Each push button of a motor starter sits in a plastic bezel, pushed through the steel cover from the front. We need the part that locks the bezel from behind. With two buttons per starter, that makes 40,000 a year.

Behind the cover the bezel is a cup of 26.2 × 35.4 mm with nearly sharp corners. In the middle of each of its four sides stands a barb, 8 mm wide and 1.2 mm proud. The barbs' catching faces lie 2.25 mm behind the cover's bare rear face, and powder coat on both sides of the cover takes up some of that. A foam gasket under the bezel must be squeezed by 0.7 mm to get there. Until then the space is only 1.55 mm.

The buttons stand one above the other, 43.5 mm apart, and both need this part. An assembler fits it by hand, sliding it in from the left as seen from the front; on the right the cover's side wall is too near. Knocks on the cover must not shake it loose.

A part that slides in from one side has to be open on the other, so this is a flat C, injection moulded in flame-retardant polycarbonate. It is 2 mm thick in a 2.25 mm space, which leaves room for the paint.

Before the gasket is squeezed there is only 1.55 mm. The arms therefore thin to 1.1 mm at their tips. They slip under the barbs, and the ramps then draw the bezel down. A small chamfer does the same for the closed side. Three of the four barbs end up held, two over 1.1 mm and the one at the chamfer over 0.7 mm.

Hooks at the arm ends snap round the cup's far corners by 0.8 mm, so knocks cannot slide the clip back out. Each arm is 3.3 mm wide and about 27 mm long, and spreading it strains it by 3 × 3.3 × 0.8 / (2 × 27²) = 0.5%, which polycarbonate bears easily. At 42.2 mm high, the two clips lie 1.3 mm apart once seated. That is enough to fit them one after the other: as the second slides in, its arm spreads by 0.8 mm toward the first. Arms of 3.6 mm would leave a gap of only 0.7 mm, and the second clip would foul the first.

The model, in CadQuery:

```python
"""Bezel clip. Slides in between the cover and the barbs, and snaps round the cup's far corners.

The origin is on the cup's axis. z = 0 is the side toward the barbs; the side at z = CLIP_T lies on the cover.
Seen from the front, x runs to the right, toward the open side.
"""

import cadquery as cq

CUP = (26.2, 35.4)
BARB_W = 8
CLIP_T = 2
CLIP_W = 3.4  # leaves room between the two clips for an arm to spread by CLIP_HOOK
CLIP_HOOK = 0.8


def grown(size, by):
    return (size[0] + 2 * by, size[1] + 2 * by)


(x, y), mouth = (CUP[0] / 2, CUP[1] / 2), CUP[1] / 2 - CLIP_HOOK

clip = cq.Workplane("XY").rect(*grown(CUP, CLIP_W)).extrude(CLIP_T).edges("|Z").fillet(1.5)
opening = cq.Workplane("XY").rect(*grown(CUP, 0.1)).extrude(CLIP_T).edges("|Z").fillet(0.4)
jaw = [(0, -mouth), (x + 1, -mouth), (x + CLIP_W, -y - 0.5)]
jaws = (
    cq.Workplane("XY")
    .polyline(jaw + [(u, -v) for u, v in reversed(jaw)])
    .close()
    .extrude(CLIP_T)
)

# ramps that draw the bezel down on its gasket
ramps = (
    cq.Workplane("XZ")
    .polyline([(x - 1, 0), (x + CLIP_W, 0), (x + CLIP_W, 0.9)])
    .close()
    .extrude(CUP[1], both=True)
)
barb_ramp = (
    cq.Workplane("XZ")
    .polyline([(-x - 0.5, 0), (-x, 0), (-x, 0.4)])
    .close()
    .extrude(BARB_W / 2 + 1, both=True)
)

result = clip.cut(opening).cut(jaws).cut(ramps).cut(barb_ramp)
```
